- Part of a pod latch: a cam lifts it 13 mm, a spring presses it down, and it takes a turning key along.
- Places (x, y) count from the key's axis, heights from the camshaft's axis.
- Key: 6 mm neck, 12.1 mm long from height 6.9, between 9.95 mm shoulders. The key is fitted first; the yoke then comes in toward -y.
- Guide rod at (23, -15), in a bush 9 mm outside. A 13 mm spring surrounds it, in a 15 mm bore that opens into the yoke's room at y = -12.
- Camshaft along y at x = 23. The lifting cam, y -5 to -1, has 5 mm radius at rest; a 3 x 10 x 4 mm bearing on a 3 mm pin follows it. The turning cam begins at y = 5.5 and reaches 17.1 mm radius.
- Ceiling at height 32.3, with a 13 mm hole round the key. A shoved pod pulls the key up with 400 N; the ceiling must take that, not rod or cam.
- 150 a year.

The 400 N decides the shape round the key. The fork reaches 9.5 mm to the left of the axis and runs on as the arm to the right, so it meets the ceiling on both sides of the 13 mm hole. The pull then passes from the key's lower shoulder up through the fork, and leaves rod and cam alone.

It is milled from 6061 plate and faced to 12 mm: 0.1 mm play in the neck, and 0.3 mm left under the ceiling at full lift. The slot is 6.2 mm wide and open toward -y, so the yoke slides onto the fitted key.

A 13 mm boss holds the guide bush and seats the spring, 1 mm clear of its bore round the nose. Where it leaves the bore at y = -12, the bore is 2 x √(7.5² - 3²) = 13.75 mm wide, so 0.37 mm is left on either side. The bearing sits in a 14 x 4.6 mm window. Its reamed pin hole lies 3 mm above the underside, so the bearing stands 2 mm out to meet the cam. Beside the turning cam the rear flank steps back to y = 2, 3.5 mm off that cam's face. The step is a slope from x = 2 to x = 13; at the yoke's underside, 7 mm up, the cam reaches x = 23 - √(17.1² - 7²) = 7.4, and there 1.2 mm is left.

CAD program (FreeCAD, mm):

```python
"""Yoke. The spring presses it down the guide rod, and the cam lifts it by its roller; the key turns in its fork."""

import FreeCAD as App
import Part
from FreeCAD import Vector
from math import sin, tan

TIGHT = 0.02

KEY_NECK_D = 6
CAMSHAFT_X, CAMSHAFT_Z = 23, 120.5
LIFT_CAM_Y = (-5, -1)
LIFT_CAM_R = 5
YOKE_Z, YOKE_W, YOKE_X, YOKE_Y, CAM_ROLLER, ROLLER_WINDOW = (127.5, 139.5), 13, (-9.5, 32), (-8.5, 2), (3, 10, 4), (14, 4.6)  # bearing 623
GUIDE_XY = (CAMSHAFT_X, -15)
YOKE_BUSH_D = 9
CAM_ROLLER_Z = CAMSHAFT_Z + LIFT_CAM_R + CAM_ROLLER[1] / 2


def span(pair):
    return pair[1] - pair[0]


def contour(*corners):
    """The edges from the first point to the last, through corners (u, v, radius)."""
    points, edges = [Vector(c[0], c[1], 0) for c in corners], []
    start = points[0]
    for k in range(1, len(corners) - 1):
        point, r = points[k], corners[k][2]
        back = (points[k - 1] - point).normalize()
        ahead = (points[k + 1] - point).normalize()
        half = back.getAngle(ahead) / 2
        a, b = point + back * (r / tan(half)), point + ahead * (r / tan(half))
        middle = point + (back + ahead).normalize() * (r / sin(half) - r)
        edges += [Part.LineSegment(start, a).toShape(), Part.Arc(a, middle, b).toShape()]
        start = b
    edges.append(Part.LineSegment(start, points[-1]).toShape())
    return edges


def slot_face(start, end, width):
    """A slot with round ends about two centres."""
    tip = (end - start).normalize() * (width / 2)
    side = Vector(-tip.y, tip.x, 0)
    return Part.Face(Part.Wire([
        Part.LineSegment(start - side, end - side).toShape(),
        Part.Arc(end - side, end + tip, end + side).toShape(),
        Part.LineSegment(end + side, start + side).toShape(),
        Part.Arc(start + side, start - tip, start - side).toShape(),
    ]))


(x, y), (left, right), (near, far), half, slot = GUIDE_XY, YOKE_X, YOKE_Y, YOKE_W / 2, KEY_NECK_D + 0.2
down = Vector(0, 0, -span(YOKE_Z))  # the origin lies in the top face

edges = contour((x + half, y), (x + half, near, 3.5), (right, LIFT_CAM_Y[0], 3.5), (right, far, 2),
                (YOKE_W, far, 8), (2, half, 8),  # the flank clears the turning cam
                (left, half, 2), (left, near, 2), (x - half, near, 3.5), (x - half, y))
edges.append(Part.Arc(Vector(x - half, y, 0), Vector(x, y - half, 0), Vector(x + half, y, 0)).toShape())
body = Part.Face(Part.Wire(edges)).extrude(down)

bush = Part.makeCylinder(YOKE_BUSH_D / 2, span(YOKE_Z), Vector(x, y, 0), Vector(0, 0, -1))

window_y, reach = sum(LIFT_CAM_Y) / 2, (ROLLER_WINDOW[0] - ROLLER_WINDOW[1]) / 2
window = slot_face(Vector(x - reach, window_y, 0), Vector(x + reach, window_y, 0), ROLLER_WINDOW[1]).extrude(down)

fork = slot_face(Vector(0, 2 * near, 0), Vector(0, 0, 0), slot).extrude(down)

roller_pin = Part.makeCylinder((CAM_ROLLER[0] - TIGHT) / 2, 10, Vector(x, far, CAM_ROLLER_Z - YOKE_Z[1]), Vector(0, -1, 0))

result = body.cut(bush).cut(window).cut(fork).cut(roller_pin)
Part.show(result)
```
